Background: a small walking robot has a soft, cushion-shaped body with a hard frame inside. This part fills the body and keeps its thin rubber skin in shape when someone picks it up.

Requirements, from the body's centre with z up:
- The skin's inside is 109 × 119 mm at mid-height and rises to 15.5 mm above the datum and 27.5 below.
- The frame has seven beams, 4 mm wide, from z = +1 down to −8. They join six sockets at (−43.2, ±38.6), (1.3, ±48.1) and (41.2, ±39.7): three beams across, two along each side.
- The sockets are 13 mm across and lean 37°, tops inward, with screws in their upper ends.
- Frame, legs and the skin's lower half are already in place when this part goes in, from above. That skin rises in a round dish over each leg's end, 18 mm across and centred at (−47, ±49), (0, ±59) and (47, ±49), z = −12.
- It must not push the frame or legs out of line.
- Robot mass up to 650 g.
- Five a year.

The part only has to hold a shape and give under a hand, so flexible polyurethane foam does it at little weight. It rises in a shut mould that parts along the body's seam, and ribs in the lower half leave the slots.

The outside follows the skin with 0.1 mm of play, so the skin lies on it without wrinkles. Slots for the beams are 5 mm wide, 0.5 mm clear on each side, and open all the way down, so the core drops straight over the frame. Their roofs rest on the beam tops at z = +1, which sets the height.

A plain vertical hole 20 mm wide would clear a leaning socket, but the foam on its outer side would catch on the skin's dish below. Each hip gets a notch 20 mm wide that runs out through the core's edge and through its full height. The corner notches open to the end as well as to the side. The price is that the skin has no foam behind it over the hips.

CAD program (FreeCAD, mm):

```python
"""Foam core."""

import math
import FreeCAD as App
import Part
from FreeCAD import Vector

BODY_LENGTH, BODY_WIDTH = 112, 122
RIM_FULLNESS, POLE_FULLNESS = 4.1, 2.6  # of the outline in plan: 2 is an ellipse, 6 nearly square
BACK_HEIGHT, BACK_FULLNESS = 17, 2.4
LOBE_HEIGHT, LOBE_REACH = 1.5, 18  # the back swells over each hip
BELLY_DEPTH, BELLY_FULLNESS = 29, 2.6
SEAM_Z = 122.5
SEAM_DIP = 4.5
SKIN = 1.5
CORE_PLAY, FRAME_PLAY, NOTCH_WIDTH = 0.1, 0.5, 20  # of the foam in the skin, round the frame, and at each hip
CORNER_HIP_X, CORNER_HIP_Y, MIDDLE_HIP_Y = 47, 49, 59
SPLAY = 37  # from upright
FAN = (-20, -7, 32)  # how far the front, middle and rear legs stand turned toward +x
PEG_OFFSET = 2.5
PEG = 20
SOCKET = 10
BEAM_WIDTH = 4
BEAM_TOP = 1
TOE_AT = 125
FOOT_D = 21
HIP_Z = FOOT_D / 2 + TOE_AT * math.cos(math.radians(SPLAY))
STANCE = {"A1": (-1, -1), "A2": (-1, 0), "A3": (-1, 1), "B1": (1, -1), "B2": (1, 0), "B3": (1, 1)}


def hip(side, row):
    """A leg's own frame: z up its axis, x on its outer side."""
    centre = Vector(row * CORNER_HIP_X, side * (CORNER_HIP_Y if row else MIDDLE_HIP_Y), HIP_Z)
    turn = App.Rotation(Vector(0, 0, 1), side * (90 - FAN[row + 1]))
    return App.Placement(centre, turn * App.Rotation(Vector(0, 1, 0), -SPLAY))


LEGS = {leg: hip(*stance) for leg, stance in STANCE.items()}
SEATS = [App.Placement(Vector(0, 0, -SEAM_Z), App.Rotation()) * place for place in LEGS.values()]


def on_peg(height):
    return Vector(-PEG_OFFSET, 0, height)


def nearness(x, y):
    """1 over a hip, and 0 far from all of them."""
    return sum(math.exp(-(math.hypot(x - seat.Base.x, y - seat.Base.y) / LOBE_REACH) ** 2) for seat in SEATS)


def plan(inset=0.0, z=0.0, size=1.0, swell=0.0, dip=0.0):
    """The body's outline at height z: inset from the rim, then shrunk to size, rounder as it shrinks, raised by swell near the hips and lowered by dip between them."""
    fullness = POLE_FULLNESS + (RIM_FULLNESS - POLE_FULLNESS) * size ** 4
    points = []
    for k in range(40):
        c, s = math.cos(k * math.pi / 20), math.sin(k * math.pi / 20)
        reach = size * (abs(c) ** fullness + abs(s) ** fullness) ** (-1 / fullness)
        x, y = BODY_LENGTH / 2 * reach * c, BODY_WIDTH / 2 * reach * s
        near = nearness(x / size, y / size)
        points.append(Vector(x - inset * reach * c, y - inset * reach * s, z + swell * near - dip * (1 - near)))
    curve = Part.BSplineCurve()
    curve.interpolate(Points=points, PeriodicFlag=True, Parameters=[float(k) for k in range(41)])
    return Part.Wire([curve.toShape()])


def cushion(inset=0.0):
    """The whole body, lofted from the belly's pole to the back's."""
    sections = []
    for k in range(-12, 13):
        rise, fullness, swell = (BACK_HEIGHT - inset, BACK_FULLNESS, LOBE_HEIGHT) if k > 0 else (inset - BELLY_DEPTH, BELLY_FULLNESS, 0)
        lean, fade = math.radians(86) * abs(k) / 12, math.pi * min(1, abs(k) / 10)
        c, s = math.cos(lean), math.sin(lean)
        reach = (c ** fullness + s ** fullness) ** (-1 / fullness)
        sections.append(plan(inset, rise * reach * s, reach * c, swell * math.sin(fade) ** 2, SEAM_DIP * math.cos(fade / 2) ** 2))
    return Part.makeLoft(sections, True, False, False, 8)


NODES = {}
for stance, place in zip(STANCE.values(), SEATS):
    node = place.multVec(on_peg(PEG - SOCKET / 2))
    NODES[stance] = Vector(node.x, node.y, 0)


def notch(side, row):
    """The room for a hip, round on its inner side and open outward."""
    node = NODES[side, row]
    r, reach = NOTCH_WIDTH / 2, 1.5 * NOTCH_WIDTH

    def at(x, y):
        return Vector(node.x + x, node.y + side * y, -BELLY_DEPTH)

    if row:
        d = r * math.sqrt(0.5)
        arc = Part.Arc(at(-row * r, 0), at(-row * d, -d), at(0, -r))
        corners = [at(0, -r), at(row * reach, -r), at(row * reach, reach), at(-row * r, reach), at(-row * r, 0)]
    else:
        arc = Part.Arc(at(-r, 0), at(0, -r), at(r, 0))
        corners = [at(r, 0), at(r, reach), at(-r, reach), at(-r, 0)]
    outline = Part.Wire([arc.toShape()] + Part.makePolygon(corners).Edges)
    return Part.Face(outline).extrude(Vector(0, 0, 2 * BELLY_DEPTH))


def beam_slots():
    """The foam's slots for the beams, open below."""
    # a beam between each two neighbouring or opposite hips
    spans = [(NODES[-1, row], NODES[1, row]) for row in (-1, 0, 1)] + [(NODES[side, 0], NODES[side, row]) for side in (-1, 1) for row in (-1, 1)]
    width = BEAM_WIDTH + 2 * FRAME_PLAY
    bottom = Vector(0, 0, -BELLY_DEPTH - 1)
    slots = []
    for a, b in spans:
        along = b - a
        across = Vector(-along.y, along.x, 0) * (width / 2 / along.Length)
        corners = [a - across, b - across, b + across, a + across, a - across]
        outline = Part.makePolygon([corner + bottom for corner in corners])
        slots.append(Part.Face(outline).extrude(Vector(0, 0, BEAM_TOP + BELLY_DEPTH + 1)))
    return slots


core = cushion(SKIN + CORE_PLAY)
core = core.cut([notch(side, row) for side, row in NODES])
result = core.cut(beam_slots())
Part.show(result)
```
